This plate carries a label-pressing unit out over the far carton lane. Datum, in mm: y back from the housing's front, h over the deck.

- It lies flat on the housing's vertical side plate, held by a clamp over y 25 to 100 whose channel takes a height of 100, h 231 to 331. Four M8 screws pass at y 42.5 and 82.5, h 247 and 315.
- Slide block on the inner side, y −195 to −170: M8 screws at y −182.5, h 192, 216, 284, 308.
- Peel plate on the outer side: M5 at y −181 and −149, h 139.
- Strap under the lower end, h 77: M5 from below at y −183 and −163.
- Load: 157 N upward at y −289, 91 mm beside the plate's middle. The pad, 260 mm below the clamped part's middle, may shift 1 mm sideways.
- 30 a year.

Bending is harmless: 157 N × 314 mm = 49 N m gives less than 10 MPa, even beside the beam's window. The sideways offset matters more, since it twists the plate with 14 N m. In 12 mm 6061-T6 the twist is about 0.003 rad, or 0.8 mm at the pad. Twist goes with the cube of thickness, so 10 mm would give 1.4 mm and fail.

The shape is an L. A 100 mm deep beam fills the clamp and runs forward, and a 62 mm wide leg drops to h 77 only where block, peel plate and strap need it. The inner corner has a 7 mm radius for the cutter. A 130 x 50 mm window in the beam saves 0.2 kg; the twist above includes it.

It is milled from plate, with screw holes in the same set-up. The two threads in the foot are 13 mm deep and drilled in a jig. The finish is clear anodising.

CAD program (CadQuery, mm):

```python
"""Left arm, drawn lying flat: x is the brief's y, y is its h, and z runs through the thickness from the plate's middle."""

import cadquery as cq


def grid(centre, dx, dy):
    """The four corners of a hole pattern."""
    return [(centre[0] + i * dx / 2, centre[1] + j * dy / 2) for i in (-1, 1) for j in (-1, 1)]


PITCH = {3: 0.5, 4: 0.7, 5: 0.8, 6: 1, 8: 1.25, 10: 1.5, 12: 1.75, 22: 1.5}
TAP_DRILL = {3: 2.5, 4: 3.3, 5: 4.2, 6: 5, 8: 6.8, 10: 8.5, 22: 20.5}
CLEAR = {3: 3.4, 4: 4.5, 5: 5.5, 6: 6.6, 8: 9, 10: 11}
ARM_T, ARM_FRONT, ARM_REAR = 12, -195, 110
ARM_TOP, ARM_BEAM, ARM_FOOT, ARM_LEG, ARM_R = 331, 100, 77, 62, 7
ARM_WINDOW, ARM_WINDOW_Y, ARM_WINDOW_R = (130, 50), -70, 20
ARM_MID = ARM_TOP - ARM_BEAM / 2
CLAMP_Y = 62.5
CLAMP_HOLES = (40, 68)
SLIDE_H = 250
BLOCK_T = 25
BLOCK_SCREWS = (-58, -34, 34, 58)
PEEL_H = 117
PEEL_SCREWS, PEEL_SCREW_Z = (14, 46), 22
STRAP_SCREWS = (12, 32)
STRAP_THREAD = 13
CLAMP_SCREWS = grid((CLAMP_Y, ARM_MID), *CLAMP_HOLES)


def drill_depth(d, thread):
    return thread + 2 * PITCH[d]


under = ARM_TOP - ARM_BEAM
arm_outline = [
    (ARM_FRONT, ARM_FOOT),
    (ARM_FRONT + ARM_LEG, ARM_FOOT),
    (ARM_FRONT + ARM_LEG, under),
    (ARM_REAR, under),
    (ARM_REAR, ARM_TOP),
    (ARM_FRONT, ARM_TOP),
]

# The M8 clearance holes, the M5 threads for the peel plate, and the M5 threads in the foot.
drilled = CLAMP_SCREWS + [(ARM_FRONT + BLOCK_T / 2, SLIDE_H + h) for h in BLOCK_SCREWS]
peel = [(ARM_FRONT + y, PEEL_H + PEEL_SCREW_Z) for y in PEEL_SCREWS]
foot = [(ARM_FRONT + y, 0) for y in STRAP_SCREWS]

window = (
    cq.Workplane("XY")
    .box(*ARM_WINDOW, 2 * ARM_T)
    .edges("|Z")
    .fillet(ARM_WINDOW_R)
    .translate((ARM_WINDOW_Y, ARM_MID, 0))
)

plate = (
    cq.Workplane("XY", origin=(0, 0, ARM_T / 2))
    .polyline(arm_outline)
    .close()
    .extrude(-ARM_T)
    .edges("|Z")
    .edges(cq.selectors.NearestToPointSelector((ARM_FRONT + ARM_LEG, under, 0)))
    .fillet(ARM_R)
    .cut(window)
    .pushPoints(drilled)
    .hole(CLEAR[8])
    .pushPoints(peel)
    .hole(5)
)

# Blind tapped holes, going up into the foot
plate = (
    plate.copyWorkplane(cq.Workplane("XZ", origin=(0, ARM_FOOT, 0)))
    .pushPoints(foot)
    .cboreHole(TAP_DRILL[5], 5, STRAP_THREAD, depth=drill_depth(5, STRAP_THREAD))
)

result = plate
```
